- Job: the threaded mouth of a drone's 20 litre spray tank.
- Datum: the tank's outer face at the hole's centre, z up, sizes in mm.
- Tank: HDPE, wall 3, with a 72 hole in a flat land 82 across.
- Cap: internal thread 76 x 5. When shut, the thread lies from z = 7 to 14 and the skirt ends at z = 2.6.
- Gasket: soft foam ring, 62 inside and 75.4 outside, pressed down onto this part's rim at z = 17.
- The opening must take a filling hose or a can's lip, so at least 55 clear.
- Closing torque 3 N m, by gloved hand, many times a day.
- No leak when the machine is tipped on its side.
- Farm chemicals, sun, washing.
- 200 a year.

A screwed or glued mouth would be one more place to leak, and HDPE hardly takes glue. I make the spout of HDPE too and spin-weld it to the tank. That needs a fully round part, which suits turning, and 200 a year doesn't call for a mould.

A pilot of 71.8 mm centres it in the 72 mm hole and reaches through the 3 mm wall. The flange is 82 mm across and 2 mm thick, and uses the whole flat land as weld area. It stays 0.6 mm below the cap's skirt.

The 76 x 5 thread starts at z = 7. Below it a relief of 69.4 mm gives the threading tool room to run out. The bore is 63 mm, which leaves 3.2 mm of wall at that relief.

The top is chamfered to lead the cap on, and leaves a flat rim 4 mm wide for the gasket.

The part in build123d (millimetres):

```python
"""Filler spout."""

from build123d import *

LEG_D = 20
SHOULDER = Vector(165, 139, 372)
HOOP_GAP = 6  # free height between the tank's top and the landing gear's tubes above it
TANK_WALL = 3
TANK_TOP = SHOULDER.Z - LEG_D / 2 - HOOP_GAP
KEEL_Z = 108
NECK_Y = -231
NECK_TOP = TANK_TOP
FILLER_THREAD = (76, 5)
FILLER_TOP = NECK_TOP + 17
SUMP_THREAD = (42, 2)
SUMP_Z = 94
SPOUT_WALL, SPOUT_STEP, SPOUT_FLANGE = 4, 2, 2  # the threaded spouts are spin-welded into cut holes
SPOUT_RELIEF = {FILLER_THREAD: 5, SUMP_THREAD: 3}


def half_section(outside, inside=None):
    """Half the section of a round piece, to be revolved about Z."""
    inside = inside or [(0, outside[0][1]), (0, outside[-1][1])]
    with BuildSketch(Plane.XZ) as sketch:
        Polygon(*[p for p in outside if p[0]], *inside[::-1], align=None)
    return sketch.sketch


def facing(at, way):
    return Location(Plane(at, z_dir=way))


SPOUTS = {"Filler spout": (Pos(0, NECK_Y, NECK_TOP), FILLER_THREAD, FILLER_TOP - NECK_TOP), "Sump spout": (facing((0, 0, KEEL_Z), (0, 0, -1)), SUMP_THREAD, KEEL_Z - SUMP_Z)}


def spout_outlines(name):
    """Outside and inside; z = 0 is the flange's face on the tank."""
    _, (d, pitch), length = SPOUTS[name]
    r, pilot, neck, start = d / 2, d / 2 - SPOUT_STEP - 0.1, d / 2 - 0.6 * pitch - 0.3, SPOUT_FLANGE + SPOUT_RELIEF[d, pitch]
    outside = [(pilot, -TANK_WALL), (pilot, 0), (r + 3, 0), (r + 3, SPOUT_FLANGE), (neck, SPOUT_FLANGE), (neck, start), (r, start), (r, length - pitch / 2), (r - pitch / 2, length)]
    return outside, [(r - SPOUT_WALL - pitch / 2, z) for z in (-TANK_WALL, length)]


def make_round(outside, inside=None):
    with BuildPart() as piece:
        revolve(half_section(outside, inside), Axis.Z)
    return piece.part


result = make_round(*spout_outlines('Filler spout'))
```
